A 41 kg vacuum pump stands on two parallel rails, which are bolted to a bench frame. This is the rail; 6,000 are needed a year.

Lengths are from the rail's middle, along its centre line:
- Frame: an M8 bolt at 173.5 mm either way, standing up from the frame. Its nut is tightened with the pump in place, which leaves only 11 mm above the rail at the front.
- Pump: its flat foot, 30 mm wide, rests on top. Two M6 screws go up into it, 25.5 mm towards the front and 14.5 mm towards the rear. Their heads take a 12 mm washer.
- Load: 200 N, acting about 40 mm ahead of the middle. The frame may be open between the bolts.
- The pump may stand up to 25 mm above the frame.
- Indoor use, with occasional oil drips.

The rail is a beam between two bolts 347 mm apart. With 200 N at 40 mm from the middle, the moment is 200 × 133.5 × 213.5 / 347 = 16,400 N mm. Stock S235 tube of 40 × 20 × 2 mm keeps about 950 mm³ of section modulus at the drilled places, so the stress is about 17 MPa.

Tube needs only sawing, drilling and paint. It is cut to 373 mm with both ends sloped at 40° to the floor. The slope takes away the top wall above each 9 mm frame hole, so a spanner can reach the nut from the rail's end.

The pump's screws sit inside the tube, under its top wall. Holes of 13 mm in the lower wall let the screw, its 12 mm washer and the key through, and 6.6 mm holes above let the threads pass.

CAD program (CadQuery, mm):

```python
"""Rail."""

import math
import cadquery as cq

SIDES = (-1, 1)
BOX_L = 201
RAIL_L = 373
RAIL_W = 40
RAIL_H = 20
RAIL_WALL = 2
RAIL_MITRE = 50
RAIL_Y = 284.5
RAIL_HOLES = 347
FOOT_SCREWS = (-58, -98)
Y_HOUSING = BOX_L
RAIL_SCREWS = [Y_HOUSING - w - RAIL_Y for w in FOOT_SCREWS]


def slab(width, low, high, radius):
    """A solid bar as long as the rail, from height low to high, its long edges rounded."""
    return (
        cq.Workplane("XY", origin=(0, 0, (low + high) / 2))
        .box(width, RAIL_L, high - low)
        .edges("|Y")
        .fillet(radius)
    )


rail = slab(RAIL_W, 0, RAIL_H, 2 * RAIL_WALL).cut(
    slab(RAIL_W - 2 * RAIL_WALL, RAIL_WALL, RAIL_H - RAIL_WALL, RAIL_WALL)
)

top = RAIL_L / 2 - RAIL_H * math.tan(math.radians(RAIL_MITRE))
mitred = (
    cq.Workplane("YZ")
    .polyline([(-RAIL_L / 2, 0), (RAIL_L / 2, 0), (top, RAIL_H), (-top, RAIL_H)])
    .close()
    .extrude(RAIL_W, both=True)
)
rail = rail.intersect(mitred)

floor_bolts = (
    cq.Workplane("XY")
    .pushPoints([(0, s * RAIL_HOLES / 2) for s in SIDES])
    .circle(9 / 2)
    .extrude(3)
)
key_access = (
    cq.Workplane("XY")
    .pushPoints([(0, y) for y in RAIL_SCREWS])
    .circle(13 / 2)
    .extrude(3)
)
rail_screws = (
    cq.Workplane("XY", origin=(0, 0, RAIL_H))
    .pushPoints([(0, y) for y in RAIL_SCREWS])
    .circle(6.6 / 2)
    .extrude(-3)
)
rail = rail.cut(floor_bolts).cut(key_access).cut(rail_screws)

result = rail
```
